Design the insulation between a choke's copper winding and its iron-powder core. The core's centre leg is 32 × 32 mm with 4 mm corner radii, and it is 74 mm long between the yokes. The winding is edge-wound copper strip, 60 mm long and centred on the leg.

The window beside the leg is 13 mm wide. The copper takes 11 mm of it and an insulating board 1 mm, so 1 mm is left for you. The copper can stand 700 V above the core, which is earthed, and we want at least 6 mm of surface between copper and yoke at each end. The winding runs hot, above 100 °C at full load. The core halves slide in from both ends afterwards. Four chokes an engine make 1,200 pieces a year.

With 1 mm to spare and a hot winding, a moulded bobbin would be thin and hard to fill. I wind aramid paper on a mandrel and bond it into a square tube: it stands the heat, and its thickness is set by the number of turns.

The inside is 32.2 mm square, 0.1 mm clear of the leg all round, so the core halves slide in. The outside is 34 mm square, which leaves a 0.9 mm wall and uses exactly the space allowed. The corners follow the leg's radii, so the strip bends round them without a sharp edge beneath.

The tube is 73 mm long, 0.5 mm clear of each yoke. At the full 74 mm it would have no play: cut even slightly long, it would hold the core halves apart, and the gap would lower the choke's inductance. The 60 mm winding then leaves (73 − 60) / 2 = 6.5 mm of bare paper at each end, more than the 6 mm asked. It has no flanges, so the winding can be put on without hindrance.

The model, in build123d:

```python
"""Choke former."""

import math
from build123d import *

X, Y, Z = Vector(1, 0, 0), Vector(0, 1, 0), Vector(0, 0, 1)
CUT = Mode.SUBTRACT


def plane_at(axis, level):
    """The sketch plane across an axis. Its sizes are (y, z) across X, (x, z) across Y and (x, y) across Z."""
    return {"X": Plane.YZ.offset(level), "Y": Plane.XZ.offset(-level), "Z": Plane.XY.offset(level)}[axis]


def prism(axis, corners, span, mode=Mode.ADD, grow=0, taper=0):
    """An outline of corners (u, v) or (u, v, radius), extruded over the span."""
    with BuildSketch(plane_at(axis, span[0])) as outline:
        with BuildLine():
            Polyline([c[:2] for c in corners], close=True)
        make_face()
        for u, v, radius in (c for c in corners if len(c) > 2 and c[2]):
            fillet(outline.vertices().sort_by_distance((u, v))[0], radius)
        if grow:
            offset(amount=grow)
    way = {"X": X, "Y": Y, "Z": Z}[axis] * math.copysign(1, span[1] - span[0])
    extrude(outline.sketch, abs(span[1] - span[0]), dir=way, taper=taper, mode=mode)


def oblong(us, vs, r=0):
    return [(us[0], vs[0], r), (us[1], vs[0], r), (us[1], vs[1], r), (us[0], vs[1], r)]


def about(middle, size):
    return middle - size / 2, middle + size / 2


CHOKE_AXIS_Z = 32
CHOKE_WINDOW = 37
FORMER_L = 2 * CHOKE_WINDOW - 1  # 0.5 clear of each yoke, so that the core halves close
CHOKE_LEG = oblong(about(0, 32), about(CHOKE_AXIS_Z, 32), 4)

with BuildPart() as former:
    prism("X", CHOKE_LEG, about(0, FORMER_L), grow=1)
    prism("X", CHOKE_LEG, about(0, FORMER_L), CUT, grow=0.1)

result = former.part
```
